The drive screw in our motion platform's leg runs in a pair of angular contact bearings. A lock nut clamps their inner rings, and something has to stand between nut and bearing.

Measure from the bearing's lower face. The journal is 12 mm in diameter, and its M12 × 1 thread begins 1 mm below that face and ends at 13 mm. The nut is 9 mm high and 22 mm across, with an 18 mm contact face. The bearing's inner ring is 19 mm across, with a 0.6 mm corner at its bore. Just outside it sits a rubber seal that must not be touched.

The nut's clamping force passes through the piece, and when the leg pulls, up to 6,360 N more. It turns with the screw at 3,000 rpm. Yearly need: 300.

The piece must press only on the inner ring, so its outside stays under 19 mm. I take 18 mm, equal to the nut's contact face, which keeps it clear of the seal.

Between bearing and thread end there are 13 mm, and the nut needs 9, so at most 4 mm is free. A length of 3 mm starts the nut 2 mm past the thread's upper end, so it tightens before it runs out of thread, and leaves 1 mm of thread beyond it.

The bore is 12.1 mm, to slip over the journal. Corners are broken by 0.3 mm. The ring of contact on the bearing then runs from 13.2 to 17.4 mm, or 101 mm², and 6,360 N gives 63 MPa. The nut's clamping adds to this; were it as much again, the sum would be 126 MPa. Plain C45, which yields at about 300 MPa or more, carries that.

It is turned and bored from bar, parted off and faced. The two faces must be parallel, since any error tilts the nut against the bearing.

CAD program (OpenSCAD, mm):

```openscad
// Bearing sleeve. z = 0 is its face on the nut; the bearing's lower face is at z = 3.

$fn = 96;

RING_PLAY = 0.1;  // of the sleeve's bore over the journal
THRUST_ID = 12;
SLEEVE_D = 18;
SLEEVE_L = 3;
SLEEVE_EDGE = 0.3;  // chamfer of the sleeve's corners

module sleeve() {
    r_out = SLEEVE_D / 2;
    r_in = (THRUST_ID + RING_PLAY) / 2;
    c = SLEEVE_EDGE;

    rotate_extrude()
        polygon([
            [r_in + c, 0],
            [r_out - c, 0],
            [r_out, c],
            [r_out, SLEEVE_L - c],
            [r_out - c, SLEEVE_L],
            [r_in + c, SLEEVE_L],
            [r_in, SLEEVE_L - c],
            [r_in, c]
        ]);
}

sleeve();
```
